On our pipetting robot, eight disposable tips are pushed off their nozzles together. Each tip needs its own pusher, carried by a common ejector plate. Take the plate's top face as the datum and measure downwards.

- **Ejector plate:** stainless steel, 4.76 mm thick, with 7 mm reamed holes at 9 mm pitch.
- **Nozzle:** passes through the pusher and is at most 5.45 mm across below the datum. Above it is a 7.5 mm collar, and the plate's top face rests against this between strokes. The pusher may not stand above that face.
- **Tip:** 7 mm outside and 5.2 mm bore at the mouth, which lies 14 mm down. Leave 1 mm free above it at rest.

The plate moves down 5.5 mm to strip the tips, and each one resists with up to 15 N. The area is wiped with 70% ethanol. Yearly need: 2,400, eight for each of 300 machines.

Each sleeve has to reach past the plate to the rim of its tip without touching the nozzle. Its lower end lies 13 mm down, which leaves the 1 mm gap above a tip mouth 14 mm down.

The 6 mm bore clears the 5.45 mm nozzle by 0.275 mm all round. It is still smaller than the tip's 7 mm outside, so 0.5 mm of rim is left to push on. Outside, the sleeve is 7.8 mm, which leaves 1.2 mm to the next one at 9 mm pitch.

The upper 4.46 mm is turned down to 6.96 mm and bonded in the plate's 7 mm hole. The shoulder below it bears on the plate's underside, so the 15 N goes into metal and not into the bond. It also sets the height of the sleeve's top, which lies 0.3 mm below the plate's top face if the plate is a full 4.76 mm thick. Rolled stainless of this gauge can be 0.25 mm thinner, and a sleeve turned down over the full 4.76 mm would then stand that much above the plate and meet the nozzle's collar first. This one still ends 0.05 mm below the face. With the 8.24 mm below the shoulder, it is 12.7 mm long overall.

Stainless 303 cuts freely and stands ethanol wipes. Drilling, turning and parting from bar take one set-up.

The model, in OpenSCAD:

```openscad
// Ejector sleeve.

$fn = 96;

BOND = 0.04;
EJECTOR_T = 4.76;
SLEEVE_D = 7.8;
SLEEVE_BORE = 6;
SLEEVE_SEAT = 7;
SLEEVE_L = 13;  // from the plate's top face to the sleeve's lower end
SLEEVE_SUNK = 0.3;  // top end below that face, as the plate can be 0.25 thinner

bore = SLEEVE_BORE / 2;
seat = (SLEEVE_SEAT - BOND) / 2;
r = SLEEVE_D / 2;

// A solid of revolution about z, from (radius, z) points.
module turned(profile) {
    rotate_extrude()
        polygon(profile);
}

turned([
    [bore, -SLEEVE_SUNK],
    [bore, -SLEEVE_L],
    [r, -SLEEVE_L],
    [r, -EJECTOR_T],
    [seat, -EJECTOR_T],
    [seat, -SLEEVE_SUNK]
]);
```
